- Holds one end of the pivot pin of a bell crank, which closes one phase's contacts in a pole-mounted circuit breaker. Two lugs face each other at each of three cranks: 6,000 a year.
- Datum: the vertical pole axis and the underside of the box's 3 mm mild-steel roof. The pin lies 44 mm below the roof and 30 mm right of the axis.
- The pin is 7.95 mm thick and spans 27.1 mm at most over both lugs. The crank's bush, centred on the pole axis, needs 18.6 mm between them.
- Load on each pair: 1,610 N down and 1,610 x 30/80 = 604 N to the left. The crank swings 21°.
- The roof has a 44 mm hole on the pole axis and, for each crank, two slots of 14.2 x 4.2 mm, centred 38 mm right of the axis and 11.3 mm before and behind it. A pole foot lies flat on top, with its seal on a 140 mm circle, so nothing may stand above the roof.
- Inside a weatherproof outdoor box.

The lug hangs a pin 44 mm under a thin roof, beside a large hole. I cut it from 4 mm S235, which welds readily to the roof. Two lugs and the gap make 26.6 mm, so 0.5 mm of the pin's span is left for welding error.

The left edge is upright, 10 mm from the pin, because the roof's hole begins there. The plate therefore widens only to the right, to 34 mm at the roof. That also puts the downward pull left of the root's middle, where it offsets part of the sideways bending. Each root sees (302 x 44 − 805 x 7) / (4 x 34²/6) = 10 MPa, plus 6 MPa of tension. That counts on a root welded over its whole 34 mm, and the tenon's plug weld reaches only 14 mm of it. So each lug also needs a 3 mm fillet weld along the root's outer face: with its throat of 2.1 mm, that weld sees about 30 MPa. The model still lacks this fillet weld and names only the plug weld.

A tenon 14 mm long locates the lug in a slot inside the pole's seal. It is 2 mm high, which leaves 1 mm of the roof's thickness for a flush plug weld. The 8 mm holes are reamed in pairs after welding, so that distortion cannot put them out of line. Cut at 8 mm from the start, they would leave the reamer nothing to cut. So each lug is cut with a 7 mm hole, and after welding the pair is drilled in line to 7.8 mm and reamed.

The part in FreeCAD (millimetres):

```python
"""Crank lug. Its tenon places it in the roof, inside the pole's seal, and is plug-welded.

The origin is the pin's centre, on the plate's rear face: X points right, Y up and Z to the front.
The roof's underside is at Y = 44, and the pole axis at X = -30.
"""

import FreeCAD as App
import Part
from FreeCAD import Vector

BOX_TOP = 210
WALL = 3
CEILING = BOX_TOP - WALL
BELL_Z = 163
PILOT_D = 7  # after welding, each pair is drilled in line to 7.8 and reamed to 8
LUG_WIDE, LUG_TOE, LUG_HEEL, LUG_TENON, LUG_TENON_AT = 20, 12, 24, (14, 2), 8
BAR_THICK = 4

high, half = CEILING - BELL_Z, LUG_WIDE / 2
tenon = [(LUG_TENON_AT + side * LUG_TENON[0] / 2, high + rise) for side, rise in ((1, 0), (1, LUG_TENON[1]), (-1, LUG_TENON[1]), (-1, 0))]
outline = [(-half, high), (-half, -LUG_TOE), (half, -LUG_TOE), (LUG_HEEL, high), *tenon]
points = [Vector(x, y, 0) for x, y in outline]
bracket = Part.Face(Part.makePolygon(points + points[:1])).extrude(Vector(0, 0, BAR_THICK))

# The toe's two corner edges, which run through the plate's thickness
toe_edges = [
    e for e in bracket.Edges
    if abs(e.CenterOfMass.y + LUG_TOE) < 0.01 and abs(e.CenterOfMass.z - BAR_THICK / 2) < 0.01
]
bracket = bracket.makeFillet(half - 1, toe_edges)
bracket = bracket.cut(Part.makeCylinder(PILOT_D / 2, BAR_THICK + 2, Vector(0, 0, -1)))

result = bracket
Part.show(result)
```
